Two dummy rams on a toy robot's chest are tied together at their lower ends by a cross bar. This piece joins one ram's rod to the bar, at right angles. The datum is the point on the rod's axis that lies in line with the bar.

- Rod: a cross axle 4.8 mm across with 1.84 mm ribs. It passes right through and ends in a head of 5.9 x 0.8 mm, whose outer face lies 3.9 mm below the datum.
- The next block on the rod starts 4.1 mm above the datum.
- Bar: its end face is 4.1 mm from the rod's axis. It has a cross socket there, 7.9 mm deep. The last 2.4 mm are 4.78 mm across and grip; nearer the mouth it is slightly wider and only guides.
- Rod and bar must not turn in the piece.
- Loads: hand play, and up to 20 N of pull when a child takes it apart.
- Indoors; 200,000 a year.

Two axes cross here, so one gets a hole and the other a shaft. The rod passes through, which gives it the hole. The bar has a socket, which calls for a short cross axle on the side.

The body is an eye 7.8 mm across and 7.8 mm thick, which fits between the rod's head and the next block. Its cross hole is sunk 0.8 mm at both faces. The rod's head lies flush there, with 0.8 mm of wall round it.

The side axle reaches 11.8 mm from the rod and so enters the socket by 7.7 mm. A 5.9 mm collar backs its root and ends 0.15 mm short of the bar.

A straight pull of 20 N puts 1.4 MPa on the axle's 14 mm². A pull along the rod, with the bar held, is worse, for it bends the axle. The socket grips from 9.6 mm off the rod, so the moment is about 20 x 9.6 = 192 N mm. On a section modulus of 7.2 mm³ that makes 27 MPa. ABS yields at about 40 MPa, so it holds, by a factor of 1.5. The axle lies in the parting plane and the hole runs across it. A plain two-plate mould makes the piece without side cores.

The part in build123d (millimetres):

```python
"""Strut foot."""

import math
from functools import cache
from build123d import *

M = 8  # grid
PLAY = 0.1  # each block stands this far inside its cell
THICK = M - 2 * PLAY  # the eye, across and along its hole
COUNTERBORE, COUNTERBORE_DEEP = 6.2, 0.8
CATCH = THICK / 2 - COUNTERBORE_DEEP  # from the hole's middle to the step that the rod's head rests on
PIN_COLLAR = 5.9
AXLE, AXLE_RIB = 4.8, 1.84
GRIP, RIB_PLAY = 0.02, 0.06  # a cross hole grips only the four tips of its axle and clears the ribs' flanks: 11 to 16 N to slide, under 10 MPa in the wall
CROSS_LAND = 1
DRAFT = 0.6
LEAD_IN = 0.3
X, Y, Z = Vector(1, 0, 0), Vector(0, 1, 0), Vector(0, 0, 1)
ON_BASE = (Align.CENTER, Align.CENTER, Align.MIN)


def at(x, y, z, axis=Z, along=None):
    """A place: the piece's z along axis, its x along along."""
    return Plane((x, y, z), x_dir=along or (Y if abs(axis.X) > 0.9 else X), z_dir=axis).location


def circle(d):
    with BuildSketch() as s:
        Circle(d / 2)
    return s.sketch


def cross(tips=0.0, flanks=0.0):
    """The section of a cross axle, or of a hole that is so much larger."""
    with BuildSketch() as s:
        Rectangle(M, AXLE_RIB + flanks)
        Rectangle(AXLE_RIB + flanks, M)
        Circle((AXLE + tips) / 2, mode=Mode.INTERSECT)
    return s.sketch


def prism(outline, z0, z1, taper=DRAFT):
    """An outline that lies at z0, drawn to z1 with draft."""
    with BuildPart() as p:
        extrude(outline, abs(z1 - z0), dir=Z, taper=taper)
    return (p.part if z1 > z0 else p.part.mirror(Plane.XY)).translate((0, 0, z0))


def slab(outline, half=THICK / 2, taper=DRAFT):
    """An outline drafted both ways from the parting."""
    with BuildPart() as p:
        add(prism(outline, 0, half, taper))
        mirror(about=Plane.XY)
    return p.part


def opening(outline, half=THICK / 2, web=0.0, taper=DRAFT):
    """What two cores take out of a slab, one from each face."""
    with BuildPart() as p:
        add(prism(outline, half, web / 2, taper))
        mirror(about=Plane.XY)
    return p.part


def turned(*corners):
    """A profile of (radius, z), revolved."""
    with BuildPart() as p:
        with BuildSketch(Plane.XZ):
            Polygon(*corners, align=None)
        revolve(axis=Axis.Z)
    return p.part


def lean(depth, angle=DRAFT):
    return depth * math.tan(math.radians(angle))


def cross_mouth(depth):
    """From z = 0 down to a cross hole's grip: the lead-in, and a drafted stretch that only guides the axle."""
    with BuildPart() as p:
        add(prism(cross(2 * lean(depth) - GRIP, 2 * lean(depth) + RIB_PLAY), 0, -depth))
        add(turned((0, 0), (AXLE / 2 + LEAD_IN, 0), (AXLE / 2 - LEAD_IN, -2 * LEAD_IN), (0, -2 * LEAD_IN)))
    return p.part


@cache
def cross_hole(half=THICK / 2):
    with BuildPart() as p:
        with Locations((0, 0, half)):
            add(cross_mouth(half - CROSS_LAND))
        mirror(about=Plane.XY)
        add(prism(cross(-GRIP, RIB_PLAY), -CROSS_LAND, CROSS_LAND, 0))
    return p.part


def cross_shaft(z0, z1, lead_in=(0.4, 0.4)):
    with BuildPart() as p:
        add(prism(cross(), z0, z1, 0))
        add(turned((0, z0), (AXLE / 2 - lead_in[0], z0), (AXLE / 2 + 0.5, z0 + 1), (AXLE / 2 + 0.5, z1 - 1), (AXLE / 2 - lead_in[1], z1), (0, z1)), mode=Mode.INTERSECT)
    return p.part


@cache
def sunk_cross_hole():
    with BuildPart() as p:
        add(opening(circle(COUNTERBORE), web=2 * CATCH, taper=2))
        add(cross_hole(CATCH))
    return p.part


hole = sunk_cross_hole()

with BuildPart() as p:
    add(slab(circle(THICK)))
    with Locations(at(0, 0, 0, X)):
        add(cross_shaft(M / 2 - 0.5, 1.5 * M - 0.2, (-0.4, 0.4)))
        Cylinder(PIN_COLLAR / 2, M / 2 - PLAY + 0.05, align=ON_BASE)
    add(hole, mode=Mode.SUBTRACT)

result = p.part
```
